A round cleaning robot, 345 mm across, drives nose first onto its dock; this part guides the nose and covers the charging contacts. Heights count from the floor, y from the dock tower's front face toward the robot. The robot's underside is at 12 mm, its charging pads at 9.5 mm, 38 mm either side of centre and about 48 mm out. Its caster sweeps a 34 mm circle at the floor, centred about 43 mm out. Its side brushes turn about x ±107, y 80; their TPU arms reach 36 mm, at 3.8 to 7.6 mm above the floor, and only the bristles beyond them give way freely. Spring leaves 8 mm wide rise to the pads between y 31 and 58; their 0.4 mm tails lie on the base's bosses, 5.5 mm high, at x ±38, 10 mm behind the face. Thread-forming screws 2.6 x 8 mm come up there, and through like bosses at x ±96, y 12. The tower's 2.4 mm wall ends at 41 mm, with an opening 198 mm wide up to 56 mm that must be closed. 100,000 a year.

The robot needs a low tongue to drive over and something to centre it. The tongue's top is at 7 mm, 5 mm under the robot's belly and 2.5 mm under its pads, so the tongue itself touches neither. The leaves rise through two windows of 10 x 27 mm. A slot 36 mm wide lets the caster through on the floor.

Left whole, the tongue would be in the way of the side brushes: their arms would reach about 16 mm in over its edge, and their undersides are 3.2 mm lower than its top. So it is cut back to 40 mm from the brushes' axes, 4 mm clear of the arms. The new edge ends on the base, whose plate is only 3 mm high and passes 0.8 mm under the arms.

Two wings follow an arc of 175 mm radius, about 2.5 mm larger than the robot, and steer the nose to the middle. They slope from 41 mm at the tower down to about 32 mm.

Behind the tower's opening a ledge 2 mm thick rises to 59 mm, overlapping the wall by 3 mm, so no gap shows. Four bosses reach down to the base for its screws, and two of them clamp the leaves' tails. If all four simply reached down to bosses 5.5 mm high, they would be solid above their 12 mm holes, over 6 mm thick on a 2 mm wall, which would leave sink marks on top of the wings over the outer two; the tower hides the others. Deeper holes are no way out, as a 2.1 mm core pin 30 mm long would bend. So the outer two are 18 mm shorter and end at 23.5 mm. Their 12 mm holes end 2.4 mm under the wings' top, and the boss round them is about 2 mm thick, like the wing. Behind a visible face about 60% of the wall is usual, so a faint ring may still show on the wings. I ask the base's designer to raise the two bosses under them as much, from 5.5 to 23.5 mm, and the seats of their screws with them. The two behind the ledge are hollowed from above, 3 mm wide and 21 mm deep.

I mould it in ABS as a shell with 2 mm walls, open below and behind, where a slide shuts the mould. The gate is on the ledge's top edge, hidden by the tower.

The part in build123d (millimetres):

```python
"""Dock foot. z counts from the floor and y from the tower's front face, but here y runs into the tower: toward the robot it is negative. PAD_AT counts from the robot's middle, and only its x is used."""

import math
from build123d import *

WALL = 2
DRAFT = 0.6
LEAN = math.tan(math.radians(DRAFT))
SIDES = (1, -1)
BOSS = 6
PILOT = 2.1
BOSS_CORE = 3                     # hollows a tall boss from above
ROOT_R = WALL / 2
BODY_R = 172.5
PAD_AT = (38, -125)
DOCK_X = 109.5
DOCK_DEPTH = 66
DOCK_FRONT_R = 27
DOCK_BACK_R = 20
LEDGE_X, LEDGE_Z = 99, 56
FOOT_X, FOOT_Z, WING_Y, WING_Z = 108, 41, -42, 30
TONGUE_Y, TONGUE_Z, SOLE_Z = -62, 7, 1
CONTACT_SCREW_Y = 10
CONTACT_T = 0.4
CONTACT_WINDOW = (-58, -31)
FOOT_SCREW = (96, -12)
FOOT_SCREW_Z = 23.5               # the base's bosses under the wings must be raised to here
BRUSH, BRUSH_ROOM = (107, -80), 40   # a side brush's axis when the robot is docked, and the radius kept free for its arms


def both(*points):
    return [(s * x, y) for x, y in points for s in SIDES]


ACROSS = Plane.YZ
CUT = Mode.SUBTRACT


def rect(x0, x1, y0, y1, r=0):
    with BuildSketch() as sketch:
        with Locations(((x0 + x1) / 2, (y0 + y1) / 2)):
            if r:
                RectangleRounded(abs(x1 - x0), abs(y1 - y0), r)
            else:
                Rectangle(abs(x1 - x0), abs(y1 - y0))
    return sketch.sketch


def discs(d, *points):
    with BuildSketch() as sketch:
        with Locations(*(points or [(0, 0)])):
            Circle(d / 2)
    return sketch.sketch


def outline(*corners):
    """A polygon; a corner (x, y, r) is rounded."""
    area = sum(a[0] * b[1] - b[0] * a[1] for a, b in zip(corners, corners[1:] + corners[:1]))
    with BuildSketch() as sketch:
        Polygon(*[c[:2] for c in corners[::1 if area > 0 else -1]], align=None)
        for x, y, r in (c for c in corners if len(c) == 3):
            fillet(sketch.vertices().sort_by_distance((x, y, 0))[0], r)
    return sketch.sketch


def paired(sketch):
    """The sketch and its mirror image on the left."""
    return sketch + sketch.mirror(Plane.YZ)


def tapered(sketch, start, end, draft=DRAFT, on=Plane.XY):
    """The sketch, full size at start, extruded to end and narrowing by the draft."""
    solids = extrude(sketch, end - start, dir=(0, 0, 1), mode=Mode.PRIVATE).solids()
    if draft:
        neutral = Plane((0, 0, 0), z_dir=(0, 0, 1 if end > start else -1))
        solids = [s.draft([f for f in s.faces() if abs(f.normal_at().Z) < 0.5], neutral, draft) for s in solids]
    return [s.moved(on.location * Pos(0, 0, start)) for s in solids]


def draw(sketch, start, end, mode=Mode.ADD, on=Plane.XY, draft=DRAFT):
    """A moulded boss, rib, wall or pocket: an extrusion with draft."""
    add(tapered(sketch, start, end, draft, on), mode=mode)


def plate(sketch, start, end, mode=Mode.ADD, on=Plane.XY):
    """A straight extrusion."""
    add(tapered(sketch, start, end, 0, on), mode=mode)


def rooted(sketch, start, end, r=ROOT_R, draft=DRAFT, within=None):
    """Walls or bosses with draft, and a radius round their roots; within: the floor's outline, where the radius ends."""
    b = sketch.bounding_box()
    footing = tapered(rect(b.min.X - 2 * r, b.max.X + 2 * r, b.min.Y - 2 * r, b.max.Y + 2 * r), start, 2 * start - end, 0)[0]
    body = footing.fuse(*tapered(sketch, start, end, draft)).solid()
    floor = max(body.faces().filter_by(Plane.XY), key=lambda face: len(face.inner_wires()) * (abs(face.center().Z - start) < 0.01))
    walls = Compound(body.fillet(r, [edge for wire in floor.inner_wires() for edge in wire.edges()]).cut(footing).solids())
    add((walls & tapered(within, start, end, 0)[0] if within else walls).solids())


def arcs(part, z, *radii):
    """The part's arcs of these radii that lie at height z."""
    level = part.edges().filter_by(GeomType.CIRCLE).filter_by_position(Axis.Z, z - 0.01, z + 0.01)
    return [edge for edge in level if any(abs(edge.radius - r) < 0.01 for r in radii)]


def pilots(d, points, face, depth):
    """Blind holes for thread-forming screws; a negative depth goes down from the face."""
    draw(discs(d + 0.06, *points), face, face + depth, CUT)


def sharp_edges(part):
    """The edges at which two faces meet at more than 30 degrees."""
    normals = {}
    for face in part.faces():
        for edge in face.edges():
            normals.setdefault(edge, []).append(face.normal_at(edge @ 0.5))
    return [edge for edge, pair in normals.items() if pair[0].get_angle(pair[-1]) > 30]


def dock_outline(inset=0):
    x, y0, y1 = DOCK_X - inset, inset, DOCK_DEPTH - inset
    return outline((-x, y0, DOCK_FRONT_R - inset), (x, y0, DOCK_FRONT_R - inset), (x, y1, DOCK_BACK_R - inset), (-x, y1, DOCK_BACK_R - inset))


DOCK_WALL = 2.4


def foot_plan(inset=0):
    """The tongue that the robot drives onto, with the slot for its caster."""
    i = inset
    return outline((i - FOOT_X, DOCK_FRONT_R + 0.5), (i - FOOT_X, TONGUE_Y + i, 14 - i), (-18 - i, TONGUE_Y + i, 8 - i), (-18 - i, -22 + i, 12 + i),
                   (18 + i, -22 + i, 12 + i), (18 + i, TONGUE_Y + i, 8 - i), (FOOT_X - i, TONGUE_Y + i, 14 - i), (FOOT_X - i, DOCK_FRONT_R + 0.5))


def foot_body(inset):
    """Two sloping wings that cradle the robot's nose, on the tongue."""
    i, back = inset, DOCK_FRONT_R + 0.5 + inset
    with BuildPart() as wings:
        draw(rect(i - FOOT_X, FOOT_X - i, WING_Y + i, back) - discs(2 * (BODY_R + 2.5 + i), (0, -BODY_R - 2.5)), SOLE_Z, FOOT_Z - i)
        plate(outline((0, FOOT_Z - i), (WING_Y - 1, WING_Z - i), (WING_Y - 1, 60), (0, 60)), -120, 120, CUT, ACROSS)
        if inset:
            fillet([edge for edge in sharp_edges(wings.part) if edge.center().Z > SOLE_Z + 1 and edge.center().Y < DOCK_FRONT_R], ROOT_R)
    with BuildPart() as body:
        draw(foot_plan(i), SOLE_Z, TONGUE_Z - i)
        if inset:
            fillet(body.edges().group_by(Axis.Z)[-1].sort_by(Axis.Y)[:-1], ROOT_R)
        low = SOLE_Z + WALL + 0.1 if inset else SOLE_Z - 1           # the wall round the brushes' room ends on the base's plate
        draw(discs(2 * (BRUSH_ROOM + i), *both(BRUSH)), TONGUE_Z + 1, low, CUT)
        add(wings.part)
    return body.part


outer, inner = foot_body(0), foot_body(WALL)
with BuildPart() as foot:
    add(outer)
    fillet(arcs(foot, TONGUE_Z, BODY_R + 2.5 + LEAN * (TONGUE_Z - SOLE_Z)), ROOT_R)
    ledge = (dock_outline(DOCK_WALL + 0.7) - dock_outline(DOCK_WALL + 2.7)) & rect(-LEDGE_X - 3, LEDGE_X + 3, -5, 24)   # recessed
    draw(ledge, FOOT_Z, LEDGE_Z + 3)
    rooted(ledge, FOOT_Z, LEDGE_Z + 3, within=dock_outline(DOCK_WALL + 1.7) + rect(1 - LEDGE_X, LEDGE_X - 1, 0, DOCK_FRONT_R))   # the tower's wall stands close by its ends
    add(inner, mode=CUT)
    draw(discs(BOSS + 0.2, *both(FOOT_SCREW)), WING_Z + 7, FOOT_SCREW_Z)
    draw(discs(BOSS + 0.8, *both((PAD_AT[0], CONTACT_SCREW_Y))), FOOT_Z - 1, SOLE_Z + 2 * WALL + 0.5 + CONTACT_T)
    pilots(PILOT, both(FOOT_SCREW), FOOT_SCREW_Z, 12)
    pilots(PILOT, both((PAD_AT[0], CONTACT_SCREW_Y)), SOLE_Z + 2 * WALL + 0.5, 12)
    draw(discs(BOSS_CORE, *both((PAD_AT[0], CONTACT_SCREW_Y))), FOOT_Z, FOOT_Z - 21, CUT)   # behind the ledge, where the tower hides it
    plate(paired(rect(PAD_AT[0] - 5, PAD_AT[0] + 5, *CONTACT_WINDOW, 1)), TONGUE_Z - WALL, TONGUE_Z, CUT)

result = foot.part
```
